Inside a robot's hollow upper arm, a bundle of wires 6.2 mm thick has to be held off the wall while the arm swings at up to 180°/s. The bore tapers from 72 to 51 mm over the 354 mm between two machined end faces; each face has two M3 threads, 8 mm apart and on the same side, 38.8 mm from the arm's axis at the wide end and 31 mm at the narrow end. The joints beyond have openings of 88 mm at the wide end and 75 mm at the narrow end, and the wires are fixed before the arm is slid over them, wide end first. It is dry indoors, and 1,000 are needed a year.

The load is only the wires, so a strip of 2 mm sheet, 18 mm wide, is enough. 1.9 mm would carry them too, but 5052 is stocked in 2 mm, not in 1.9 mm. Laser cutting and two bends need no tooling of their own, and 5052 takes the 2 mm inside radius.

The strip runs parallel to the axis, with its back 21.5 mm out. At the narrow end its edges still clear the bore by 2.2 mm. Threads inside a tapered bore would be hard to reach, so the feet turn outward onto the end faces. Each has two 3.4 mm holes. The corners are rounded to 3 mm, which keeps the larger foot 0.9 mm inside the 88 mm opening. The far foot is only 15.3 mm deep from the strip's face to its toe, so it passes through the 51 mm bore when the rail is held to one side.

Five waists, 75 mm apart, narrow the strip to 10 mm over a length of 5 mm. A cable tie sits in each and cannot slide.

CAD program (CadQuery, mm):

```python
"""Upper arm rail."""

import cadquery as cq

UPPER_ARM = 480  # J2 to J3
CLEAR = {3: 3.4, 4: 4.5, 8: 9}
SHOULDER_FLOOR = 73 - 10.5
ELBOW_FLOOR = 74 - 10.5
UPPER_LENGTH = UPPER_ARM - SHOULDER_FLOOR - ELBOW_FLOOR
RAIL_T = 2  # a stock thickness of 5052
RAIL_W = 18
RAIL_BEND = 2
RAIL_CORNER = 3
RAIL_TOE = 3.8
RAIL_PITCH = 8
WAIST_L, WAIST_W = 5, 10  # for a tie

back, start, end = 21.5, 0, UPPER_LENGTH
feet = {start: 38.8, end: 31}
ties = range(27, 330, 75)


def rail_screw_places(feet):
    """Two on each flange face, z pointing out of the arm."""
    return [
        cq.Plane(origin=(x, side * RAIL_PITCH / 2, z), xDir=(1, 0, 0), normal=(0, 0, 1 if z else -1))
        for z, x in feet.items()
        for side in (-1, 1)
    ]


face = back - RAIL_T
start_toe, end_toe = feet[start] + RAIL_TOE, feet[end] + RAIL_TOE

piece = (
    cq.Workplane("XZ")
    .polyline([
        (back, start),
        (start_toe, start),
        (start_toe, start - RAIL_T),
        (face, start - RAIL_T),
        (face, end + RAIL_T),
        (end_toe, end + RAIL_T),
        (end_toe, end),
        (back, end),
    ])
    .close()
    .extrude(RAIL_W / 2, both=True)
)
piece = piece.edges("|Y").filter(lambda e: abs(e.Center().x - back) < 0.01).fillet(RAIL_BEND)
piece = piece.edges("|Y and <X").fillet(RAIL_BEND + RAIL_T)
piece = piece.edges("|Z").filter(lambda e: e.Center().x > back + 1).fillet(RAIL_CORNER)

waists = (
    cq.Workplane("YZ", origin=(face, 0, 0))
    .pushPoints([(side * RAIL_W / 2, z) for z in ties for side in (-1, 1)])
    .slot2D(RAIL_W - WAIST_W, WAIST_L)
    .extrude(RAIL_T)
)
piece = piece.cut(waists)

for place in rail_screw_places(feet):
    piece = piece.cut(cq.Workplane(place).circle(CLEAR[3] / 2).extrude(RAIL_T))

result = piece
```
